- Covers a ring of twelve countersunk M4 screws where a robot's upper arm joins its shoulder housing. The two do not turn against each other.
- Seat: 128.8 mm diameter and 10 mm wide, between two shoulders of 130 mm diameter. The screw heads lie 0.3 mm below the seat.
- Goes on over one of the shoulders, and comes off by hand when the joint is serviced.
- Keeps out cardboard dust and splashes; may meet traces of grease.
- People work beside the arm, so no hard edge may stand out.
- One for each robot, 1,000 a year.

Something that passes a 130 mm shoulder and then lies on a 128.8 mm seat must either be split or stretch. Rubber needs only 4.8 per cent of stretch, and no screw of its own. NBR stands up to grease.

The section is a plain rectangle, so the band is cut off a tube and needs no mould. Its bore is 124 mm and it is cut 10.2 mm wide. On the seat it fills the full 10 mm, so the two shoulders keep it from wandering. At 1.5 mm thick it stands 0.9 mm above them, which leaves a soft edge to lift it by.

The bore is smaller than the seat because a band of 128.8 mm bore has no stretch left once it is on, so it doesn't grip, and dust and splashes can creep under it. The 124 mm bore leaves 3.9 per cent of stretch on the seat and asks 4.8 per cent over the shoulder, which NBR bears easily. Even a tube 1 mm over size leaves 3 per cent on the seat. The stretch narrows the band by about 2 per cent, which the extra 0.2 mm of width makes up for. The model shows the band as cut, before it is stretched on.

The model, in build123d:

```python
"""Shoulder rubber band."""

from dataclasses import dataclass
from functools import cache
from build123d import *

@dataclass(frozen=True)
class Port:
    """The mouth of a link: a spigot enters its bore with its key pin in a slot, and a band covers the radial screws."""
    d: float
    bore: float
    depth: float
    screw: int
    count: int

    seat_r = property(lambda p: p.d / 2 - BAND_SEAT)
    thread_l = property(lambda p: 2 * p.screw - 0.5)
    angles = property(lambda p: [BAND_SCREW_ANGLE + (k + 0.5) * 360 / p.count for k in range(p.count)])


BAND_SEAT = 0.6
BAND_SCREW_ANGLE = 90
RUBBER_BAND_T = 1.5
RUBBER_BAND_UNDERSIZE = 4.8  # of the bore as cut, so that the band grips its seat
RUBBER_BAND_SPARE_W = 0.2  # the stretch narrows the band by so much
ROOT_PORT = Port(130, 119, 10, 4, 12)
UP = (Align.CENTER, Align.CENTER, Align.MIN)


@cache
def make_ring(d, bore, width):
    with BuildPart() as ring:
        Cylinder(d / 2, width, align=UP)
        Cylinder(bore / 2, width, align=UP, mode=Mode.SUBTRACT)
    return ring.part


port = ROOT_PORT

bore = 2 * port.seat_r - RUBBER_BAND_UNDERSIZE

result = make_ring(bore + 2 * RUBBER_BAND_T, bore, port.depth + RUBBER_BAND_SPARE_W)
```
